- Closes the top and sides of a desktop computer and carries a monitor: 120 N.
- Datum: x from the centreline, y back from the front panel's rear edge, z up from the desk.
- Front panel: 355 mm wide, top at z = 76, to be flush. Its lip reaches 3 mm back, 353 wide, top at z = 75.
- Chassis walls: outer faces at x = ±174, with M4 nuts at y = 73 and 251, z = 20.
- Support flange: top at z = 75.2, x = -55.5 to -42, y = 50 to 156.
- Rear plate: outer face at y = 290.
- Heat rises from a transformer (x = -144 to -56, y = 50 to 112) and a heat sink (x = -147 to -49, y = 245 to 281). No fan: at least 4,000 mm² open, no opening wider than 4 mm.
- Must be earthed through its fixings.
- 30,000 a year.

The cover has to be stiff, flush and conductive, so I bend it as a U from 0.8 mm DC01 steel and paint it. The flange takes the middle of the load, which lets the sheet stay thin. Its inside is 353.4 mm wide, 0.2 mm clear of the lip on each side, and its front edge laps the lip by 2.7 mm.

The sides stand 2.7 mm off the chassis walls. Four embossed seats, 10 mm across the flat, bridge that gap, so the M4 screws clamp steel on steel without pulling the sides in. The seats stay unpainted to carry the earth.

For air there are 284 slots of 2 x 11 mm in four fields at the left: 284 x 21.1 = 6,000 mm². The webs between them are 2 mm, two and a half times the thickness, so they survive punching.

The part in FreeCAD (millimetres):

```python
"""Cover. Here y counts from the front panel's front face, 34 mm (PANEL_D) ahead of the datum at its rear edge."""

import FreeCAD as App
import Part
from FreeCAD import Vector

WIDTH, DEPTH, HEIGHT = 355, 325, 76
COVER_T, BEND_R = 0.8, 1
COVER_BOTTOM = 7
SEAT_D, SEAT_H, SEAT_Z = 10, 2.7, 20
SEAT_YS = (107, 285)
VENT_W, VENT_L, VENT_PITCH = 2, 11, (4, 15)
VENT_FIELDS = [(-122.5, 298.5, 22, 2), (-122.5, 223.5, 22, 4), (-122.5, 108.5, 22, 4), (-50, 253.5, 8, 8)]  # middle, columns, rows
SIDES = (-1, 1)
PANEL_D = 34
FRAME_X = WIDTH / 2 - COVER_T - SEAT_H
COVER_SCREWS = [(s, y, SEAT_Z) for s in SIDES for y in SEAT_YS]


def block(width, height, r):
    """Block from the cover's bottom edge upward, with its two long top edges rounded."""
    box = Part.makeBox(
        width, DEPTH - PANEL_D - 0.3, height, Vector(-width / 2, PANEL_D + 0.3, COVER_BOTTOM)
    )
    edges = [
        e for e in box.Edges
        if e.BoundBox.ZMin > COVER_BOTTOM + height / 2 and e.BoundBox.XLength < 1
    ]
    return box.makeFillet(r, edges)


def seat(side, x, y, z):
    """Cone on a side wall, widening outward from x."""
    return Part.makeCone(
        SEAT_D / 2, SEAT_D / 2 + SEAT_H, SEAT_H, Vector(side * x, y, z), Vector(side, 0, 0)
    )


def vent():
    """Slot along y through the top sheet, centred on x = y = 0."""
    r = VENT_W / 2
    s = VENT_L / 2 - r
    z = HEIGHT - COVER_T
    a, b = Vector(r, -s, z), Vector(r, s, z)
    c, d = Vector(-r, s, z), Vector(-r, -s, z)
    outline = Part.Wire([
        Part.LineSegment(a, b).toShape(),
        Part.Arc(b, Vector(0, s + r, z), c).toShape(),
        Part.LineSegment(c, d).toShape(),
        Part.Arc(d, Vector(0, -s - r, z), a).toShape(),
    ])
    return Part.Face(outline).extrude(Vector(0, 0, COVER_T))


height = HEIGHT - COVER_BOTTOM
cover = block(WIDTH, height, BEND_R + COVER_T).cut(block(WIDTH - 2 * COVER_T, height - COVER_T, BEND_R))

slot = vent()
vents = []
for fx, fy, columns, rows in VENT_FIELDS:
    for i in range(columns):
        for j in range(rows):
            x = fx + (i - (columns - 1) / 2) * VENT_PITCH[0]
            y = fy + (j - (rows - 1) / 2) * VENT_PITCH[1]
            vents.append(slot.translated(Vector(x, y, 0)))
cover = cover.cut(vents)

for side, y, z in COVER_SCREWS:
    cover = cover.fuse(seat(side, FRAME_X, y, z))
for side, y, z in COVER_SCREWS:
    cover = cover.cut(seat(side, FRAME_X + COVER_T, y, z))

# screw holes, through the seats on both sides
for y in SEAT_YS:
    cover = cover.cut(Part.makeCylinder(4.5 / 2, WIDTH, Vector(-WIDTH / 2, y, SEAT_Z), Vector(1, 0, 0)))

result = cover.removeSplitter()
Part.show(result)
```
